A cabinet with a cupboard between two drawer bays needs one floor right across. Depths run back from the front rail's rear face; widths are from the middle.

- The front rail has a supporting lip from 0 to 8 mm. The rear rail supports from 304 to 323 mm, at the same level. The floor's top must be 12 mm above these seats, flush with the front rail.
- The cabinet's ends are 661 mm each side, and the back panel is at 323 mm.
- Rear posts fill the corners beyond 636 mm sideways and 292 mm back. They are square-edged.
- Two partitions, 15 mm thick, stand at 330.5 mm each side and must be held upright. An 8 mm peg joins each to the rear rail, 313.5 mm back.
- A 12 kg basket, 450 mm wide, stands in the middle. Each partition presses down with up to 330 N.
- Humidity: 35 to 60%.
- Yearly need: 400.

At 1,321 x 322 mm, a solid board would swell visibly front to back, so the floor is 12 mm plywood, which also fills the height to the front rail. The panel is 1 mm short in each direction so that it drops in.

The basket is no problem: 120 N over the 296 mm between seats gives 4.4 Nm, or 0.4 MPa in a 450 mm width. The partitions matter more. Each stands in a routed groove 15.2 mm wide and 5 deep, which holds it upright and leaves 7 mm of plywood. Half its 330 N presses on the front lip over 15 x 8 mm, about 1.4 MPa.

The rear corners are notched 1.2 mm clear of the posts, because the router leaves a 3.5 mm radius where the posts are square. An 8.1 mm hole through each groove lets the peg reach the rear rail.

CAD program (FreeCAD, mm):

```python
"""Floor; origin on its underside, midway across, 146 mm behind the front rail's rear face; +Y runs back."""

import FreeCAD as App
import Part
from FreeCAD import Vector

WIDTH = 1400
DEPTH = 420
OVERHANG = 12
LEG_W = 52
LEG_T = 15
LEG_X, LEG_Y = WIDTH / 2 - OVERHANG, DEPTH / 2 - OVERHANG
FIT, SAW_ROOM = 0.2, 1  # room for glue; room for a sawn length that drops in between other pieces
DOWEL_L = 30
DOWEL_HOLE = 8.1
TONGUE = 6  # thickness of the back panel
CASE_X = LEG_X - LEG_T
CASE_Y = LEG_Y - LEG_T
POST = LEG_W - LEG_T
INNER_Y = CASE_Y - POST
STILE_W = 40
STILE_X = 318
END_T = 12
DIVIDER_T = 15
END_X = CASE_X - END_T  # inner face of an end panel
BAY_X = STILE_X + STILE_W / 2  # stile and divider lie flush on the drawer's side
DIVIDER_X = BAY_X - DIVIDER_T / 2
FLOOR_T = 12
DADO = 5
BACK_Y = CASE_Y - TONGUE  # inner face of the back
REAR_T = 19
REAR_Y = BACK_Y - REAR_T / 2
NOTCH_R, NOTCH_ROOM = 3.5, 1.2  # routed corners that clear the rear posts


def both(size):
    return -size / 2, size / 2


notches = []
half = POST + NOTCH_ROOM
for x in both(2 * CASE_X):
    notch = Part.makeBox(2 * half, 2 * half, FLOOR_T, Vector(x - half, CASE_Y - half, 0))
    upright = [e for e in notch.Edges if e.BoundBox.ZLength > FLOOR_T / 2]
    notches.append(notch.makeFillet(NOTCH_R, upright))

width = 2 * END_X - SAW_ROOM
floor = Part.makeBox(
    width,
    BACK_Y - SAW_ROOM + INNER_Y,
    FLOOR_T,
    Vector(-width / 2, -INNER_Y, 0),
)

dados = []
dowel_holes = []
dado_w = DIVIDER_T + FIT
for x in both(2 * DIVIDER_X):
    dados.append(
        Part.makeBox(dado_w, DEPTH, DADO, Vector(x - dado_w / 2, -DEPTH / 2, FLOOR_T - DADO))
    )
    dowel_holes.append(
        Part.makeCylinder(DOWEL_HOLE / 2, DOWEL_L / 2 + 1, Vector(x, REAR_Y, 0))
    )

for tool in notches + dados + dowel_holes:
    floor = floor.cut(tool)

result = floor.removeSplitter()
Part.show(result)
```
